An FPV camera hangs between two upright side plates at a quadcopter's nose. One design serves both sides. Heights are from the floor plate's top face, x from the frame centre toward the tail.

- Camera pivot: M2 screw at x -81.3, height 11. A second M2 screw, 6 mm from it, locks the tilt. It travels from 30 to 90 degrees above the tailward direction.
- Below: a slot 7.2 x 2.7 mm centred at x -79, from 2.5 to 4.5 mm under the datum. The floor is open above it.
- Above: the roof plate, 2.5 mm thick, rests on 25 mm posts. Its front edge is at x -81.5. In its underside is a pocket 8.9 x 2.7 mm with round ends, 1.5 mm deep, centred at x -71.
- The plate must not rattle, and nose impacts should go into the roof plate.
- 6,000 a year.

The slot and pocket are 2.7 mm wide, so 2.5 mm phenolic sheet drops in with 0.2 mm of play. Tabs cut in the sheet then hold the plate with no screws of its own.

The lower tab is 7 mm long and reaches 4.4 mm down, nearly through the slot. The upper one is 6 mm long and ends 0.2 mm short of the pocket's bottom, so it never carries the roof. The shoulders do that: they stand at 25.05 mm, 0.05 above the posts, and the roof's screws clamp them tight.

In front of the roof plate the nose rises to 27.4 mm, with 0.05 mm of gap, and butts on the roof's edge when it is hit.

A 2.2 mm pivot hole and an arc slot of the same width give 60 degrees of tilt. The router leaves round inner corners, so 0.9 mm radius reliefs beside the tabs let the shoulders seat fully.

The part in CadQuery (millimetres):

```python
"""Camera plate, drawn lying flat: x as in the frame, y up from the floor plate's top face, z through the sheet."""

import math

import cadquery as cq

PLATE_T = 2.5
LONG_POST = 25
M2_HOLE = 2.2
CAMERA_NIP, STEP_PLAY = 0.05, 0.05   # the plates stand proud of the standoffs, so that the nose screws clamp them
CAMERA_SHOULDER = LONG_POST + CAMERA_NIP
CAMERA_PIVOT, TILT_R, TILT_FROM, TILT_RANGE = (-81.3, 11), 6, 30, 60
TOP_NOSE_X = -81.5                   # the plates' raised noses butt against the top plate here
CAMERA_STEP_X = TOP_NOSE_X - STEP_PLAY
CAMERA_NOSE = [(CAMERA_STEP_X, 27.4, 0), (-96, 26.3, 14.8), (-97.6, 12.2, 0.8), (-86.5, 6.2, 1.5), (-86.2, 0, 0)]
CAMERA_BACK = [(-70.3, 0, 0), (-70.3, 15, 6), (-64, 20.5, 2), (-64, CAMERA_SHOULDER, 0)]
TAB_X, TAB_L, LOW_TAB_H = -79, 7, 4.4                       # passes the opening in the floor and stands in the slot below it
TOP_TAB_X = -71
TOP_TAB_L = 6
TOP_TAB_H = 1.3
RELIEF_R = 0.9


def lines(path, corners):
    """Carry the outline on through the corners."""
    for corner in corners:
        path = path.lineTo(*corner[:2])
    return path


def relief(path, centre, side):
    """Carry the outline on to a relief and round it: side 1 heads along +x, -1 along -x."""
    x, y = centre
    r = side * RELIEF_R
    return path.lineTo(x - r, y).threePointArc((x, y + r), (x + r, y))


def polar(r, angle):
    return r * math.cos(math.radians(angle)), r * math.sin(math.radians(angle))


low = [(TAB_X - TAB_L / 2, 0), (TAB_X - TAB_L / 2, -LOW_TAB_H), (TAB_X + TAB_L / 2, -LOW_TAB_H), (TAB_X + TAB_L / 2, 0)]
top = [(TOP_TAB_X + TOP_TAB_L / 2, CAMERA_SHOULDER), (TOP_TAB_X + TOP_TAB_L / 2, LONG_POST + TOP_TAB_H),
       (TOP_TAB_X - TOP_TAB_L / 2, LONG_POST + TOP_TAB_H), (TOP_TAB_X - TOP_TAB_L / 2, CAMERA_SHOULDER)]
reliefs = [(low[0][0] - RELIEF_R, 0), (low[3][0] + RELIEF_R, 0), (top[0][0] + RELIEF_R, CAMERA_SHOULDER),
           (top[3][0] - RELIEF_R, CAMERA_SHOULDER), (CAMERA_STEP_X + RELIEF_R, CAMERA_SHOULDER)]

# cutter reliefs, so that the tabs go fully home
outline = cq.Workplane("XY").moveTo(*CAMERA_NOSE[0][:2])
outline = lines(outline, CAMERA_NOSE[1:])
outline = relief(outline, reliefs[0], 1)
outline = lines(outline, low[1:3])
outline = relief(outline, reliefs[1], 1)
outline = lines(outline, CAMERA_BACK)
outline = relief(outline, reliefs[2], -1)
outline = lines(outline, top[1:3])
outline = relief(outline, reliefs[3], -1)
outline = relief(outline, reliefs[4], -1)
plate = outline.close().extrude(PLATE_T)

# each corner rounded to its own radius
for x, y, r in CAMERA_NOSE + CAMERA_BACK:
    if r > 0:
        plate = plate.edges("|Z").edges(cq.selectors.NearestToPointSelector((x, y, PLATE_T / 2))).fillet(r)

pivot = cq.Workplane("XY", origin=(*CAMERA_PIVOT, 0))
hole = pivot.circle(M2_HOLE / 2).extrude(PLATE_T)

outer, inner = TILT_R + M2_HOLE / 2, TILT_R - M2_HOLE / 2
TILT_MID, TILT_TO = TILT_FROM + TILT_RANGE / 2, TILT_FROM + TILT_RANGE
swing = (
    cq.Workplane("XY", origin=(*CAMERA_PIVOT, 0))
    .moveTo(*polar(outer, TILT_FROM))
    .threePointArc(polar(outer, TILT_MID), polar(outer, TILT_TO))
    .tangentArcPoint(polar(inner, TILT_TO), relative=False)
    .threePointArc(polar(inner, TILT_MID), polar(inner, TILT_FROM))
    .tangentArcPoint(polar(outer, TILT_FROM), relative=False)
    .close()
    .extrude(PLATE_T)
)

result = plate.cut(hole).cut(swing)
```
